- Joins a robot joint's output bearing to the next link. It passes up to 360 N m.
- Datum: the bearing inner ring's front face; plus is toward the link.
- Ring: 96 across, standing clear by 2 mm. Eight M6 through threads on a 76 circle, and a 4 mm dowel on the same circle, midway between two of them and 4 mm proud, that only sets the angle.
- Link: a 140 bore from −1.5 to 12.5. Twelve countersunk M4 screws point inward at 4.5 and reach 6 mm past the bore; the dowel's angle lies midway between two of them. An O-ring of 1.5 cord sits in the bore's inner corner.
- A 15 mm steel cable tube is bonded in on the axis and mustn't slip through. Grease stays on the bearing's side.
- 80 a year.

Friction under eight M6 screws has to carry the torque. Pulled to about 14 kN each, they hold 8 × 14,000 × 0.15 × 0.038 = 638 N m. Each head then presses on 44 mm² with about 318 MPa. That is above the yield of 6061, so the flange is 7075-T6. It is turned, then drilled, and the dowel's slot is milled.

A recess of 96.02, 1.5 mm deep, centres it on the ring. The dowel stands in a radial slot, 4.03 × 5.5, so it sets the angle without fighting that fit. Counterbores 6.5 mm deep sink the heads and leave 6 mm under them.

The rim is a 139.94 spigot with twelve radial M4 threads 7 mm deep. Its end has a 2.1 mm chamfer that presses the O-ring into the corner. The tube stands on a 1 mm lip, and a pocket round it takes a small O-ring against grease. The ring's M6 threads are open to the grease too, so their screws go in with medium threadlocker, which seals them.

The model, in build123d:

```python
"""Large output flange. The brief's datum lies at z = -2 here, and its plus runs toward -z."""

import math
from dataclasses import dataclass
from functools import cache
from build123d import *

DOWN = (Align.CENTER, Align.CENTER, Align.MAX)
FLIP = Rot(180, 0, 0)
PITCH = {2.5: 0.45, 3: 0.5, 4: 0.7, 5: 0.8, 6: 1, 8: 1.25, 10: 1.5}
TAP_DRILL = {2.5: 2.05, 3: 2.5, 4: 3.3, 5: 4.2, 6: 5, 8: 6.8, 10: 8.5}
CLEAR = {2.5: 2.9, 3: 3.4, 4: 4.5, 5: 5.5, 6: 6.6, 8: 9, 10: 11}
COUNTERBORE = {3: 6, 4: 8, 5: 9.5, 6: 11, 8: 15, 10: 18}
CIRCLIP = {20: (1.2, 19, 2.6, 4), 25: (1.2, 23.9, 3, 4.4), 30: (1.5, 28.6, 3.5, 5)}  # DIN 471: thickness, groove, width, lug
LEAD_IN, EDGE = 0.5, 0.2  # chamfer of spigots and bores, and of short pilots
SLIP = 0.06
LOCATE = 0.02
PRESS = 0.01
THIN_SHEET = 1.52
GAP = 0.5  # between two links at a seam
BAND_T = 1
BOARD_T = 1.6
DISC_T = THIN_SHEET
THRUST_T = 1.21
READER_H = 2
TUBE_STOP = 1
BUS_D = 2
SHIM = 0.3  # on the rotor's rear bearing; chosen from 0.1 to 0.5 to leave the shaft 0.05 of end play
LIP = 1.5  # that a rotor bearing's outer ring stands on
DOWEL_D = 4
DOWEL_SLOT = 5.5
SEAL_CHAMFER = 2.1


@dataclass(frozen=True)
class Plug:
    """A keyed, latching header with its plug. The crimped contacts pass through the cable tubes and click into the plug afterwards."""

    name: str
    size: tuple  # mated: length, width, height
    wires: tuple  # across and up, where each wire enters
    pins: float  # from there to the middle of the header's pins
    holes: tuple = ()  # for heavy pins and pegs: along and across from that middle, diameter
    upright: bool = False


def mega_fit(name, columns, pegs):
    """Side entry, two rows at 5.7 pitch, 23 A a contact; the lower row comes first."""
    across = [5.7 * (k - (columns - 1) / 2) for k in range(columns)]
    return Plug(name, (36, 5.7 * columns + 2.6, 15), tuple((y, z) for z in (4, 9.7) for y in across), 31, (*[(x, y, 1.8) for x in (-2.75, 2.75) for y in across], *[(-10.05, y, 3) for y in pegs]))


TWIN_PLUG = mega_fit("Twin power plug", 2, [0])
TWIN_MOTOR_PLUG = mega_fit("Twin motor plug", 3, [-5.7, 5.7])


@dataclass(frozen=True)
class Rail:
    """The 48 V wires from one board to the next. In a tube or link they and the bus pair lie on a circle."""

    plug: Plug
    wire: float
    circle: float

    bus = property(lambda rail: len(rail.plug.wires))  # its number among the cores
    lanes = property(lambda rail: [at.position for at in round_places(rail.circle, rail.bus + 1)])
    sizes = property(lambda rail: [rail.wire] * rail.bus + [BUS_D])


MAIN_RAIL = Rail(TWIN_PLUG, 2.8, 5.2)


@dataclass(frozen=True)
class Size:
    """One size of joint. z runs from the seam at its output to its cap, x through its side port. All inside the housing is."""

    name: str
    r: float  # at the seams
    swell: float  # the barrel stands out so much beyond r
    wall: float
    blend: float  # between barrel and port
    port_z: float
    port: float  # from the axis to the port's seam
    top: float
    edge: float  # radius of the cap's edge
    band: float  # width of the seam band's rebate
    screw_edge: float  # from the port's face to its screws
    spigot_r: float
    spigot: float
    seam_screws: tuple  # count, thread, length
    bearing: tuple  # crossed roller bearing: outside, inner ring, width
    bearing_screws: tuple  # circle, count, thread, length
    flange_screws: tuple
    gear: tuple  # strain wave cup set, to the sizes of the CSF-2A series: size, outside, ring width, cup length, pitch circle, boss, boss bore
    carrier: tuple  # the sleeve that joins the circular spline to the output bearing: thickness of its flange, bore
    gear_screws: tuple
    cup_screws: tuple
    motor: tuple  # outside, stack, end winding, stator bore, rotor bore, rim
    front: tuple  # ball bearings: bore, outside, width
    rear: tuple
    tube: tuple  # cable tube: outside, wall
    steady: tuple  # ball bearing between the rotor shaft and the cable tube
    posts: tuple  # standoffs: circle, count, thread, lower, upper; 6.5 or more from the wall, which leaves room for the tap's chuck
    flange_r: float  # of the rear flange and the board
    disc: float  # brake disc, outside
    spring: tuple  # the brake's disc spring: thickness, fitted and free height, newtons
    ring: float  # encoder rings, outside
    ring_angle: float  # of the output ring's set screw
    brake_angle: float
    lead: tuple  # the motor's leads: count, diameter, the radius at which they rise, their hole in the rear flange, width of their bay in the board
    motor_plug: Plug
    rails: tuple  # toward the port and toward the cable tube
    port_power: tuple  # where the leads rise beside the board, and the heading of their plug
    port_bus: tuple  # where its plug stands, and where its lead rises
    tube_power: tuple  # radius and angle at which the leads come down, and the heading of their plug
    tube_bus: tuple  # radius and angle of its plug
    headings: tuple  # of the motor's plug and the brake's
    rated: float
    peak: float
    speed: float

    outer = property(lambda j: j.r + j.swell)
    inner = property(lambda j: j.outer - j.wall)
    rim_z = property(lambda j: j.port_z + j.r + 3)  # at the port
    cup_z = property(lambda j: j.bearing[2] - 3)
    web_z = property(lambda j: j.cup_z + j.gear[3])
    front_z = property(lambda j: j.web_z + 1)
    lip_z = property(lambda j: j.front_z + j.front[2])
    floor_z = property(lambda j: j.lip_z + LIP)
    step_z = property(lambda j: j.bearing[2] + j.carrier[0])  # where the carrier's flange bears on the housing
    spline_z = property(lambda j: j.web_z - j.gear[2])
    groove_z = property(lambda j: j.web_z + j.gear_screws[2] + 0.5)
    deck_z = property(lambda j: j.groove_z + 7.5)
    carrier_d = property(lambda j: j.bearing_screws[0] + 2 * j.bearing_screws[2])
    stack_z = property(lambda j: j.floor_z + 1 + j.motor[2])
    seat_z = property(lambda j: j.stack_z + j.motor[1] + j.motor[2] + 2.5)
    plate_z = property(lambda j: j.seat_z + 2 * j.posts[2] - 3)  # top of the rear flange, and of the brake's first circlip
    clip_t = property(lambda j: CIRCLIP[j.rear[0]][0])
    shim_z = property(lambda j: j.plate_z - j.clip_t - SHIM)
    rear_z = property(lambda j: j.shim_z - j.rear[2])
    thrust = property(lambda j: 1.4 * j.rear[0])  # outside of the brake's washers
    washer_z = property(lambda j: j.plate_z + j.spring[1])
    disc_z = property(lambda j: j.washer_z + THRUST_T)
    clip_z = property(lambda j: j.disc_z + DISC_T + THRUST_T)  # the brake's second circlip
    clamp_z = property(lambda j: j.clip_z + j.clip_t)
    board_z = property(lambda j: j.plate_z + j.posts[3])
    face_z = property(lambda j: j.board_z + BOARD_T)
    shaft_top = property(lambda j: j.board_z - READER_H - 0.5)
    ring_z = property(lambda j: j.board_z + BOARD_T + READER_H + 0.5)
    guard_z = property(lambda j: j.board_z + BOARD_T + j.posts[4])  # cable plate
    hub_z = property(lambda j: j.web_z - 12)  # end of the wave generator's hub
    sleeve_r = property(lambda j: j.motor[0] / 2 + 4.5)
    flat_x = property(lambda j: j.sleeve_r + 2)  # wires pass the rear flange and the board beyond this
    notch = property(lambda j: j.r / 2 + 4)  # width of their way
    lead_hole = property(lambda j: j.lead[3])
    lead_circle = property(lambda j: 1.02 * j.lead[1] / math.sin(math.pi / j.lead[0]))  # of the leads' bundle
    pilot_z = property(lambda j: j.seat_z - 1.5)  # underside of the rear flange
    solenoid_r = property(lambda j: j.disc / 2 + 1.5)


LARGE = Size("Large", r=75, swell=1.5, wall=5, blend=5, port_z=92, port=88.5, top=177, edge=12, band=11, screw_edge=6, spigot_r=70, spigot=14, seam_screws=(12, 4, 10),
             bearing=(140, 96, 18), bearing_screws=(126, 8, 5, 35), flange_screws=(76, 8, 6, 16), gear=(32, 110, 14, 42, 81.28, 52, 26), carrier=(8, 84), gear_screws=(100, 12, 5, 25),
             cup_screws=(40, 8, 8, 20), motor=(85, 23, 5.5, 63, 51, 2.2), front=(30, 42, 7), rear=(25, 37, 7), tube=(15, 1), steady=(15, 21, 4), posts=(126, 6, 4, 15, 25), flange_r=68,
             disc=54, spring=(0.8, 1.15, 1.7, 600), ring=39, ring_angle=175, brake_angle=180, lead=(6, 2, 37, 8, 16), motor_plug=TWIN_MOTOR_PLUG, rails=(MAIN_RAIL, MAIN_RAIL),
             port_power=(56, 0, 125), port_bus=(46, -29, 57, -14), tube_power=(46, 132, 14), tube_bus=(54, -130), headings=(236, 270), rated=137, peak=330, speed=120)


def section(*points):
    """A half section (radius, height) to revolve about z."""
    with BuildSketch(Plane.XZ) as sketch:
        Polygon(*points, align=None)
    return sketch.sketch


def round_places(circle, count, z=0.0, start=None):
    """Evenly round the z axis; unless a start is given, the x axis lies between two of them."""
    first = 180 / count if start is None else start
    return [Rot(0, 0, first + 360 * k / count) * Pos(circle / 2, 0, z) for k in range(count)]


def drilled(d, depth):
    Cylinder(d / 2, depth, align=DOWN, mode=Mode.SUBTRACT)


def tapped(d, depth, blind=True):
    """A thread at its major diameter; a blind one has the tap drill's two further pitches."""
    drilled(d, depth)
    if blind:
        drilled(TAP_DRILL[d], depth + 2 * PITCH[d])


def counterbored(d, depth, head):
    drilled(CLEAR[d], depth)
    drilled(COUNTERBORE[d], head)


def seam_places(j, r):
    """The radial screws of a seam, pointing in from radius r."""
    return [at * Rot(0, 90, 0) for at in round_places(2 * r, j.seam_screws[0], -GAP - j.screw_edge)]


def spigot_outline(j):
    """The solid side of a seam, from the chamfer that its O-ring lies on up to the gap."""
    r = j.spigot_r - SLIP / 2
    return [(r - SEAL_CHAMFER, -GAP - j.spigot), (r, -GAP - j.spigot + SEAL_CHAMFER), (r, -GAP)]


def flange_dowel(j, z):
    """Clocks the output flange on its bearing. The pilot alone centres the flange: the dowel stands in a radial slot."""
    return Pos(j.flange_screws[0] / 2, 0, z)


def dowel_slot(j, z):
    with BuildSketch(Plane(flange_dowel(j, z))) as slot:
        SlotOverall(DOWEL_SLOT, DOWEL_D + SLIP / 2)
    return slot.sketch


@cache
def make_output_flange(j):
    circle, count, d, _ = j.flange_screws
    bore, pocket, pilot, back = (j.tube[0] + PRESS) / 2, j.tube[0] / 2 + 3.6, (j.bearing[1] + LOCATE) / 2, -GAP - j.spigot
    lip = j.tube[0] / 2 - j.tube[1]
    with BuildPart() as flange:
        revolve(section((lip + LEAD_IN, back), *spigot_outline(j), (pilot + EDGE, -GAP), (pilot, -GAP - EDGE), (pilot, -2), (pocket, -2), (pocket, -3.2), (bore + 0.3, -3.2), (bore, -3.5),
                        (bore, back + TUBE_STOP), (lip, back + TUBE_STOP), (lip, back + LEAD_IN)), Axis.Z)
        with Locations(*[at * FLIP for at in round_places(circle, count, back)]):
            counterbored(d, -2 - back, d + 0.5)
        extrude(dowel_slot(j, back), amount=-2 - back, mode=Mode.SUBTRACT)
        with Locations(*seam_places(j, j.spigot_r)):
            tapped(j.seam_screws[1], j.seam_screws[2] - (j.r - BAND_T - j.spigot_r) + 1)
    return flange.part


result = make_output_flange(LARGE)
```
